- Covers and holds four finished wires, two in each of two tower rows on a network jack; pushed on and pulled off by hand.
- Datum, mm: x along the rows and y across them, from the cap's centre; d is depth below the tower tips.
- Towers: inner faces y ±3.98; outer faces y ±7.95 at the tips, ±8.2 at d 5.6, where a ledge runs out to y ±9.
- Wire slots: x ±1.9, 0.88 wide narrowing to 0.8, floor at d 5.6. The wires, 22 to 26 AWG, lie on the floor; trimmed ends reach the ledge.
- Contact forks: in each slot at y ±5.9, 0.4 thick, tips at d 2.5.
- Pips: x 0, d 3.2, on the inner faces, domed, 1.5 diameter, 0.3 proud.
- Cable: runs along x, nearest side at d 3.8.
- The next cap is centred 7.6 away.
- UL 94 V-0; two per jack, 2,000,000 a year.

Holding the wires beside the forks, without touching the forks, sets the inside. Ribs 0.75 mm wide enter each slot on both sides of a 0.9 mm gap, which clears the 0.4 mm fork. They reach 4.3 mm deep and leave 1.3 mm for the wire.

The floor seats on the tower tips just as the end walls reach the ledge, 5.6 mm down. These walls thin from 1.2 to 0.55 mm, press on the tapered towers and have V notches for the trimmed wire ends.

Two cross walls stand inside the towers. A groove 0.4 mm deep in each snaps over a pip with nearly 0.3 mm of overlap; I expect about 20 N, to be tested. Arched saddles leave the cable free.

The cap is 7.3 mm wide, so neighbours stay 0.3 mm apart. PA6 V0 suits the thin ribs and repeated snapping. The grooves run out through the floor, so a plain two-plate injection mould forms them without slides.

The model, in FreeCAD:

```python
"""Cap. It bridges both rows over two wires a side; its end walls press on the tapered towers.

z runs from the outside of the floor toward the tips of the walls, so z = d + 1. TOWER_Z, LEDGE_Z and PIP_Z are d - 1.5."""

import math
import FreeCAD as App
import Part
from FreeCAD import Vector

DRAFT, SHUT_OFF = 0.5, 3  # on walls, and where the halves of a mould shut on each other
LEAN, SHUT = math.tan(math.radians(DRAFT)), math.tan(math.radians(SHUT_OFF))
WALL = 1.2
SLOT_PITCH = 3.8
TOWER_Z = -1.5
TOWER_TIP = 7.95
LEDGE_Z = 4.1
PIP_Z = 1.7
FORK_Y = 5.9
CAP_L, CAP_W, CAP_FLOOR = 18.3, 7.3, 1
CAP_H = CAP_FLOOR + LEDGE_Z - TOWER_Z
CAP_RIB_TOP, CAP_GAP = 5.3, 0.9
CAP_RIB, CAP_EDGE = 0.75, 0.55  # ribs and tips thick enough to fill
VEE_W, VEE_Z = 1.7, 5.3
CROSS_Y, CROSS_W, SADDLE_TOP, SADDLE_LOW, SADDLE_R = (2.8, 3.9), 5.2, 2.5, 1.7, 4
DETENT_W, DETENT_DEEP = 1.1, 0.4
ROWS = (1, -1)


def block(x0, x1, y0, y1):
    """A block between these bounds at the floor, with draft up to CAP_RIB_TOP."""
    y0, y1 = sorted((y0, y1))
    wires = []
    for z in (CAP_FLOOR, CAP_RIB_TOP):
        d = (z - CAP_FLOOR) * LEAN
        corners = [(x0 + d, y0 + d), (x1 - d, y0 + d), (x1 - d, y1 - d), (x0 + d, y1 - d), (x0 + d, y0 + d)]
        wires.append(Part.makePolygon([Vector(x, y, z) for x, y in corners]))
    return Part.makeLoft(wires, True, True)


def both_sides(half):
    """An outline that is symmetric about u = 0, from its one half."""
    return half + [(-u, v) for u, v in reversed(half)]


def prism_x(points):
    """A prism along x, right across the cap, from its outline in y and z."""
    wire = Part.makePolygon([Vector(-CAP_W, y, z) for y, z in points + points[:1]])
    return Part.Face(wire).extrude(Vector(2 * CAP_W, 0, 0))


def cap_outline(z):
    """The outline of the cap at this height, with round corners."""
    x, y, radius = CAP_W / 2 - 0.3, CAP_L / 2 - 0.3, 0.3 - z * LEAN
    corners = [(x, y, 0), (-x, y, 90), (-x, -y, 180), (x, -y, 270)]
    arcs = [Part.makeCircle(radius, Vector(cx, cy, z), Vector(0, 0, 1), a, a + 90) for cx, cy, a in corners]
    edges = []
    for arc, following in zip(arcs, arcs[1:] + arcs[:1]):
        edges += [arc, Part.makeLine(arc.Vertexes[-1].Point, following.Vertexes[0].Point)]
    return Part.Wire(edges)


def cap_detents():
    """A round-ended groove in each cross wall, open through the floor, that snaps 0.3 deep over a pip of the towers. Its three open sides lean for the shut-off."""
    angle, radius = math.radians(SHUT_OFF), DETENT_W / 2
    centre = CAP_FLOOR + PIP_Z - TOWER_Z
    apex = centre + radius / math.sin(angle)
    u, v = radius * math.cos(angle), centre + radius * math.sin(angle)
    back, out = CROSS_Y[1] - DETENT_DEEP, CROSS_Y[1] + 0.5
    left, right = Vector(-u, -CAP_L, v), Vector(u, -CAP_L, v)
    sides = Part.makePolygon([left, Vector(-apex * SHUT, -CAP_L, 0), Vector(apex * SHUT, -CAP_L, 0), right])
    end = Part.Arc(right, Vector(0, -CAP_L, centre + radius), left).toShape()
    outline = Part.Face(Part.Wire(sides.Edges + [end])).extrude(Vector(0, 2 * CAP_L, 0))
    depth = prism_x([(back, 0), (out + CAP_H * SHUT, 0), (out, CAP_H), (back, CAP_H)])
    detent = depth.common(outline)
    return detent.fuse(detent.mirror(Vector(0, 0, 0), Vector(0, 1, 0)))


detents = cap_detents()
inner, ribs = TOWER_TIP, [side * SLOT_PITCH / 2 for side in ROWS]

# Floor, end walls that thin toward their tips, and two saddles that lie over the cable
cap = Part.makeLoft([cap_outline(0), cap_outline(CAP_H)], True, True)
cap = cap.makeFillet(0.2, [e for e in cap.Edges if e.CenterOfMass.z < 0.01])
hollow = prism_x(
    both_sides([(CROSS_Y[1], SADDLE_TOP), (CROSS_Y[1], CAP_FLOOR), (inner, CAP_FLOOR), (inner + 0.04, CAP_RIB_TOP),
                (CAP_L / 2 - CAP_H * LEAN - CAP_EDGE, CAP_H)])
)
saddles = Part.makeCylinder(SADDLE_R, 2 * CAP_W, Vector(-CAP_W, 0, SADDLE_LOW + SADDLE_R), Vector(1, 0, 0))
pocket = Part.makeBox(CAP_W - 2 * WALL, 2 * CROSS_Y[1], CAP_H, Vector(WALL - CAP_W / 2, -CROSS_Y[1], CAP_FLOOR))
cap = cap.cut(hollow).cut(saddles).cut(pocket)

# Notches for the ends of the wires
vee = both_sides([(0.25, VEE_Z), (VEE_W / 2, CAP_H)])
notch = Part.Face(Part.makePolygon([Vector(x, -CAP_L, z) for x, z in vee + vee[:1]])).extrude(Vector(0, 2 * CAP_L, 0))
notch = notch.makeFillet(
    0.25, [e for e in notch.Edges if abs(e.CenterOfMass.z - VEE_Z) < 0.01 and abs(e.CenterOfMass.y) < 0.01]
)
for x in ribs:
    cap = cap.cut(notch.translated(Vector(x, 0, 0)))

# Cross walls
for side in ROWS:
    wall = block(-CROSS_W / 2, CROSS_W / 2, side * CROSS_Y[0], side * (CROSS_Y[1] + 0.05))
    edges = [
        e for e in wall.Edges
        if abs(e.CenterOfMass.z - CAP_RIB_TOP) < 0.01 and abs(e.CenterOfMass.y) < CROSS_Y[1]
    ]
    cap = cap.fuse(wall.makeFillet(0.2, edges))

# Ribs that press the wires home on both sides of each fork
presses = []
for x in ribs:
    for side in ROWS:
        for y0, y1 in ((CROSS_Y[1] - 0.3, FORK_Y - CAP_GAP / 2), (FORK_Y + CAP_GAP / 2, inner + 0.3)):
            press = block(x - CAP_RIB / 2, x + CAP_RIB / 2, side * y0, side * y1)
            edges = [
                e for e in press.Edges
                if abs(e.CenterOfMass.z - CAP_RIB_TOP) < 0.01 and abs(abs(e.CenterOfMass.y) - FORK_Y) < CAP_GAP
            ]
            presses.append(press.makeFillet(0.4, edges))
cap = cap.multiFuse(presses).removeSplitter()

result = cap.cut(detents).removeSplitter()
Part.show(result)
```
